A crank at the robot's shoulder moves the forearm through one long rod, and that rod is yours. The pins at its ends are 1,250 mm apart.

At each end it takes an eye 110 mm wide, which turns on bearings round a 50 mm pin and needs 5 mm of air on both sides. The pins are made for 210 mm over the outside. One side holds the pin; the other guides a 60 mm sleeve that slides when the bearings are set. On the sleeve's side a cap with an 80 mm spigot, 8 mm deep, closes the end; on the other side the pin's head, 68 × 8 mm, must lie below the face.

Weight puts 28 kN along the rod, and the drive's peak torque 97 kN. In the tightest position the forearm's hub, of 172 mm radius, has its centre only 145 mm beside the line between the pins, 709 mm from the crank's pin. The eyes are up to 74 mm in radius, and the arms behind them swing on the hub's side of that line. Measured at each pin from the line to the other pin, the forearm's arm swings from 15° to 154° and the crank's from 26° to 165°.

Expect dust and water. Yearly need: 300.

A straight rod fails on room alone: the hub reaches 172 − 145 = 27 mm past the line between the pins. So the rod bows away from it, by about 218 mm at mid-length.

The bow costs bending. At 97 kN it is 97 × 0.218 = 21 kN m. An H section takes that well: two flanges about 160 mm wide and 15 to 21 mm thick, 182 mm apart, on a 14 mm web. Each flange carries 116 kN, about 40 MPa, plus 12 MPa from the direct load. A356 in sand gives this shape without joints, at low mass.

Each end is a fork. Its inner bosses are milled to a gap of 120 mm, which leaves 5 mm beside the eye. One cheek is bored 50 mm for the pin and the other 60 mm for the sleeve, both behind 9 mm recesses, one for the pin's head and one for the cap. The bores are cut from both sides, so the second side is probed from the first.

The part in CadQuery (millimetres):

```python
"""Drive rod."""

import math
import cadquery as cq


def polar(r, angle, about=(0, 0)):
    return about[0] + r * math.cos(math.radians(angle)), about[1] + r * math.sin(math.radians(angle))


LOWER_L = 1250
DRAFT, STOCK, LEAD_IN = 1.5, 3, 1
PRESS = 0.05
PIN_D = 50
BEARING_D = 80
SEAT_D = BEARING_D - PRESS  # both outer recesses; the cap is pressed into one
RECESS = 9
EYE_GAP = 5
SPACER_D = 60
WIDE_EYE_W = 110
FORK_W = 210
OUTLINE = [(0, 0, 76), (400, 150, 460), (560, 680, 1000), (LOWER_L, 0, 66), (690, 700, -820), (400, 240, -355)]
SLOT, SLOT_ANGLE, SLOT_DEPTH = 66, 82, 102
FORK = (68, LOWER_L - 135)
PAD = (LOWER_L / 2 + 20, -306)
FLANGE, WEB = 16, 14
HALF = [(-100, 101), (60, 100), (330, 84), (625, 80), (920, 84), (1190, 100), (1340, 101)]
SLOPE = math.tan(math.radians(DRAFT))


def corners(length, width, about=(0, 0)):
    return [(about[0] + i * length / 2, about[1] + j * width / 2) for i, j in ((-1, -1), (1, -1), (1, 1), (-1, 1))]


def belt(circles, grow=0):
    """Arcs and their tangents, anticlockwise round circles (x, y, r)."""
    circles = [(x, y, r + grow) for x, y, r in circles]
    pairs = list(zip(circles, circles[1:] + circles[:1]))
    normals = [math.degrees(math.atan2(b[1] - a[1], b[0] - a[0]) - math.acos((a[2] - b[2]) / math.dist(a[:2], b[:2]))) for a, b in pairs]
    edges = []
    for k, (a, b) in enumerate(pairs):
        start, end = normals[k - 1], normals[k]
        sweep = (end - start) % 360 - 360 * (a[2] < 0)
        edges.append(cq.Edge.makeThreePointArc(*(cq.Vector(*polar(a[2], start + sweep * f, a)) for f in (0, 0.5, 1))))
        edges.append(cq.Edge.makeLine(cq.Vector(*polar(a[2], end, a)), cq.Vector(*polar(b[2], end, b))))
    return cq.Wire.assembleEdges(edges)


def drafted(circles, sections):
    """A body through the belt at each (z, grow)."""
    wires = [belt(circles, grow).moved(cq.Location(cq.Vector(0, 0, z))) for z, grow in sections]
    return cq.Workplane(obj=cq.Solid.makeLoft(wires, True))


def slab(circles, height):
    """A cast body: an outline drafted both ways from the parting."""
    return drafted(circles, [(z, -SLOPE * abs(z)) for z in (-height, 0, height)])


def rounded(length, width, r, about=(0, 0)):
    return [(x, y, r) for x, y in corners(length - 2 * r, width - 2 * r, about)]


def boss(point, z, way, d, height, slope=2 * SLOPE):
    """A drafted boss under the face at z, with stock on its face; way is 1 if the face looks up, -1 if down."""
    h = height + STOCK
    return cq.Solid.makeCone(d / 2, d / 2 + slope * h, h, cq.Vector(*point, z + way * STOCK), cq.Vector(0, 0, -way))


def bore(body, point, z, way, d, depth, lead=LEAD_IN):
    """A seat or counterbore, with its lead-in."""
    mouth, inward = cq.Vector(*point, z), cq.Vector(0, 0, -way)
    return (
        body
        .cut(cq.Workplane(obj=cq.Solid.makeCylinder(d / 2, depth, mouth, inward)))
        .cut(cq.Workplane(obj=cq.Solid.makeCone(d / 2 + lead, d / 2, lead, mouth, inward)))
    )


def sharp(solid, edge):
    middle = edge.positionAt(0.5)
    a, b = (f.normalAt(middle) for f in solid.Faces() if any(edge.isSame(e) for e in f.Edges()))
    return math.degrees(a.getAngle(b)) > 10


def pockets(x0, x1, height, forks):
    """One of the two recesses that leave a bowed link its H section."""
    pocket = drafted(OUTLINE, [(z, -FLANGE - 2 * SLOPE * (height - z)) for z in (WEB / 2, height)])
    pocket = pocket.intersect(
        cq.Workplane("XZ", origin=(0, 100, 0))
        .polyline([(x0 + height / 8, 0), (x1 - height / 8, 0), (x1, height + 1), (x0, height + 1)])
        .close()
        .extrude(500)
    )
    for fork in forks:
        pocket = pocket.cut(
            cq.Workplane(fork)
            .workplane(offset=-600)
            .polyline([(-200, 0), (SLOT_DEPTH + 22, 0), (SLOT_DEPTH + 14, height + 1), (-200, height + 1)])
            .close()
            .extrude(1200)
        )
    solid = pocket.val()
    return pocket.edges().filter(lambda e: e.Center().z < height - 1 and sharp(solid, e)).fillet(6)


ROD_ENDS = [(0, 0), (LOWER_L, 0)]
# x runs into the fork, y along Z
ROD_FORKS = [
    cq.Plane(origin=(*end, 0), xDir=(*polar(1, turn), 0), normal=(*polar(1, turn - 90), 0))
    for end, turn in zip(ROD_ENDS, (-SLOT_ANGLE, 180 + SLOT_ANGLE))
]
gap = WIDE_EYE_W + 2 * EYE_GAP


def drive_rod_casting():
    sides = (
        cq.Workplane("XZ", origin=(0, 1000, 0))
        .spline([(x, -z) for x, z in HALF])
        .lineTo(*HALF[-1])
        .spline(HALF[::-1])
        .close()
        .extrude(2000)
    )
    rod = slab(OUTLINE, 120).intersect(sides).faces(">Z or <Z").edges().fillet(10)

    pocket = pockets(*FORK, 104, ROD_FORKS)
    rod = rod.cut(pocket).cut(pocket.mirror("XY"))
    rod = rod.union(slab(rounded(44, 18, 5, PAD), 83))

    slot = cq.Sketch().rect(2 * SLOT_DEPTH, 2 * SLOT).vertices().fillet(40)
    for fork in ROD_FORKS:
        rod = rod.cut(cq.Workplane(fork).workplane(offset=-420).placeSketch(slot).extrude(840))

    for end in ROD_ENDS:
        for way in (1, -1):
            rod = rod.union(cq.Workplane(obj=boss(end, way * FORK_W / 2, way, 118, 14)))
            rod = rod.union(cq.Workplane(obj=boss(end, way * gap / 2, -way, 78, 10)))
    return rod


rod = drive_rod_casting()
for end in ROD_ENDS:
    # One cheek seats the pin, the other guides its sleeve.
    for way, d in ((1, SPACER_D), (-1, PIN_D)):
        face = way * FORK_W / 2
        spot = cq.Solid.makeCylinder(126 / 2, STOCK + 1, cq.Vector(*end, face), cq.Vector(0, 0, way))
        rod = rod.cut(cq.Workplane(obj=spot))
        rod = bore(rod, end, face, way, SEAT_D, RECESS)
        rod = bore(rod, end, face - way * RECESS, way, d, (FORK_W - gap) / 2 - RECESS + STOCK + 1)
    # Mills the two inner bosses of a fork to their distance
    rod = rod.cut(cq.Workplane("XY", origin=(*end, 0)).box(80 + 4, 80 + 4, gap))

result = rod
```
